- Four of these hold together the two halves of a rod brake's housing, against a spring and air pressure.
- Datum: the front face of the front half, x = 0.
- Front half: 8.5 mm clearance holes. A 2 mm spring washer seats at x = 8.5, under a 5 mm thin M8 nut.
- Rear half: starts at x = 53, with M8 holes tapped 17 mm deep in cast aluminium.
- Load: at 1 MPa the release air parts the halves with 2,151 N, shared by four. Tightening torque is 7.5 N m.
- Ahead of the front face there is 15 mm of free room.
- 12,000 a year; indoor factory air.

At 12,000 a year a long thin stud should make no chips. I crop C45 wire of 7.14 mm, point the ends and roll M8 threads, which rise to 8 mm from that shank. Zinc plating is enough indoors.

Tightening to 7.5 N m pulls about 7.5 / (0.2 x 0.008) = 4.7 kN, far above the 538 N that air asks of each rod, so the seam stays shut. On the M8 stress area of 36.6 mm² that is 128 MPa.

The rear thread is 15 mm long and goes fully into the aluminium, nearly two diameters, and stops short of the 17 mm tapped depth. The front thread is 23 mm long and runs 3.5 mm past the washer's seat, so the nut never reaches the thread's end. The rod is 79 mm long and stands 11 mm ahead of the front face.

CAD program (CadQuery, mm):

```python
"""Unit tie rod, built along z from its front end: z = 0 lies at x = -11, and z points the way of x, to the rear half."""

import cadquery as cq

LEAD = 0.5
M8 = (8, 1.25, 6.8)
TIE_WIRE = 7.14
UNIT_ROD = (-11, 79, 23, 15)
sizes = UNIT_ROD

_, length, front, rear = sizes
result = (
    cq.Workplane("XY")
    .circle(M8[0] / 2)
    .extrude(front)
    .faces(">Z")
    .workplane()
    .circle(TIE_WIRE / 2)
    .extrude(length - front - rear)
    .faces(">Z")
    .workplane()
    .circle(M8[0] / 2)
    .extrude(rear)
    .faces("<Z or >Z")
    .edges()
    .chamfer(LEAD)
)
```
